This is the top housing of a pool cleaner's control panel, which must stay dry at 3 m depth. From the middle of its face (x across, y forward), it fills a round-ended opening of 185.5 × 44.5 mm and is screwed up to two bosses for 2.9 mm screws at x ±98.5, 14.5 mm below the face. A 22 mm silicone key sits at x 71, its flange trapped by a bonded ring of 33 mm diameter; a charging socket sits at x −71, with an M16 shank, flats 14 mm apart and a 16 × 1.5 mm O-ring under its flange. Four lamps shine at x ±7.7 and ±23, y 6.5, and two at x ±35.5, y 16.5, through a clear guide bonded inside. The circuit board's upper face lies 11 mm down, with screws at (−40, −8) and (48, −8), and a back plate is bonded on below. Sun and chlorinated water; 20,000 a year.

At 3 m the water presses with 29 kPa, about 230 N over the whole face. A cup open at the bottom leaves one long joint, and that one is bonded. I mould it in polycarbonate, which is tough and bonds well to a clear guide of its own kind. It must be a UV-stabilised grade, since sun turns the plain one brittle.

The face is 2.5 mm thick and spans 40 mm between 2 mm walls. As a long plate it sees 0.75 × 0.029 × 40² / 2.5² = 5.6 MPa; the windows raise that locally, with plenty in hand.

The socket's hole has two flats, so tightening the nut can't turn it. The boss round it is 4.2 mm deep, and the O-ring's seat 1.2 mm, which squeezes a 1.5 mm cord by a fifth. A collar under the key centres the bonded ring with 0.1 mm for adhesive. Two posts carry the board.

The fixing ears stand outside the sealed wall, so their screws make no leak. Everything draws from a tool parted at the rim.

CAD program (CadQuery, mm):

```python
"""Panel."""

import cadquery as cq

DRAFT = 0.7  # ribs, bosses and bores
PANEL_Z = 218
PANEL_L = 185
PANEL_W = 44
PANEL_DEPTH = 17
KEY_X = 71
KEY_D = 22
LAMPS = [(x, 6.5, 4, 7) for x in (-23, -7.7, 7.7, 23)] + [(x, 16.5, 2.6, 2.6) for x in (-35.5, 35.5)]  # on the panel: x, y, the window's width and length
PANEL_SCREW_X = 98.5
PANEL_POSTS = [(-40, -8), (48, -8)]
PANEL_BOARD_Z = 207
PANEL_FACE = 2.5
BOND = 0.1
SHANK_D, SHANK_FLAT, RING_SEAT_D, RING_SEAT_H = 16, 7, 20, 1.2  # the charging socket: M16 with two flats, each 7 from its axis, on a 16 x 1.5 O-ring
KEY_SEAT, KEY_RING_R, SOCKET_BOSS = -4.1, KEY_D / 2 + 5.5, 4.2


def at(x, y, z):
    return cq.Workplane("XY", origin=(x, y, z))


def cup(wall, low):
    length, width, top = PANEL_L - 2 * wall, PANEL_W - 2 * wall, -1.25 * wall
    return (
        at(0, 0, low)
        .slot2D(length + 0.45, width + 0.45)
        .workplane(offset=top - low)
        .slot2D(length, width)
        .loft(ruled=True)
    )


def shank_hole(depth):
    """For a socket whose flange lies on z = 0: the O-ring's seat, and under it a hole with two flats."""
    flats = at(0, 0, -depth).rect(2 * SHANK_FLAT + 0.2, 2 * SHANK_D).extrude(depth)
    shank = at(0, 0, -depth).circle(SHANK_D / 2 + 0.1).extrude(depth).intersect(flats)
    return shank.union(at(0, 0, -RING_SEAT_H).circle(RING_SEAT_D / 2).extrude(RING_SEAT_H))


def make_panel():
    board = PANEL_BOARD_Z - PANEL_Z

    x0, x1 = PANEL_L / 2 - 3, PANEL_SCREW_X + 4.5
    ears = (
        cq.Sketch()
        .push([(-(x0 + x1) / 2, 0), ((x0 + x1) / 2, 0)])
        .rect(x1 - x0, 10)
        .reset()
        .vertices()
        .fillet(3)
    )
    part = (
        cup(0, -PANEL_DEPTH)
        .union(at(0, 0, -PANEL_DEPTH).placeSketch(ears).extrude(2.5, taper=DRAFT))
        .cut(cup(2, -PANEL_DEPTH - 0.01))
    )

    posts = at(0, 0, board).pushPoints(PANEL_POSTS)
    part = (
        part.union(posts.circle(6.2 / 2).extrude(-board - 2, taper=-DRAFT))
        # The cored holes for thread-forming screws, with their lead-in
        .cut(at(0, 0, board).pushPoints(PANEL_POSTS).circle(0.8 * 2.9 / 2).extrude(9, taper=0.5))
        .cut(at(0, 0, board).pushPoints(PANEL_POSTS).circle((2.9 + 0.2) / 2).extrude(0.6, taper=40))
    )

    # The collar in which the key ring is bonded, and the boss that keeps the socket from turning
    r = KEY_RING_R + BOND
    collar = (
        cq.Workplane("XZ", origin=(KEY_X, 0, 0))
        .polyline([(r + 0.05, KEY_SEAT - 2), (r + 1.4, KEY_SEAT - 2), (r + 1.5, -2), (r - 0.05, -2)])
        .close()
        .revolve(360, (0, 0, 0), (0, 1, 0))
    )
    boss = at(-KEY_X, 0, -SOCKET_BOSS).circle((RING_SEAT_D + 3) / 2).extrude(2, taper=-DRAFT)
    part = (
        part.union(collar)
        .union(boss)
        .cut(shank_hole(SOCKET_BOSS).translate((-KEY_X, 0, 0)))
        .cut(at(KEY_X, 0, -PANEL_FACE).circle(KEY_D / 2).extrude(PANEL_FACE))
    )

    # The lamps' windows
    for x, y, width, length in LAMPS:
        window = at(x, y, -PANEL_FACE)
        if width == length:
            window = window.circle(width / 2).extrude(PANEL_FACE)
        else:
            window = window.rect(width, length).extrude(PANEL_FACE).edges("|Z").fillet(0.8)
        part = part.cut(window)

    screws = [(-PANEL_SCREW_X, 0), (PANEL_SCREW_X, 0)]
    return part.cut(at(0, 0, -PANEL_DEPTH).pushPoints(screws).circle(3.3 / 2).extrude(3))


result = make_panel()
```
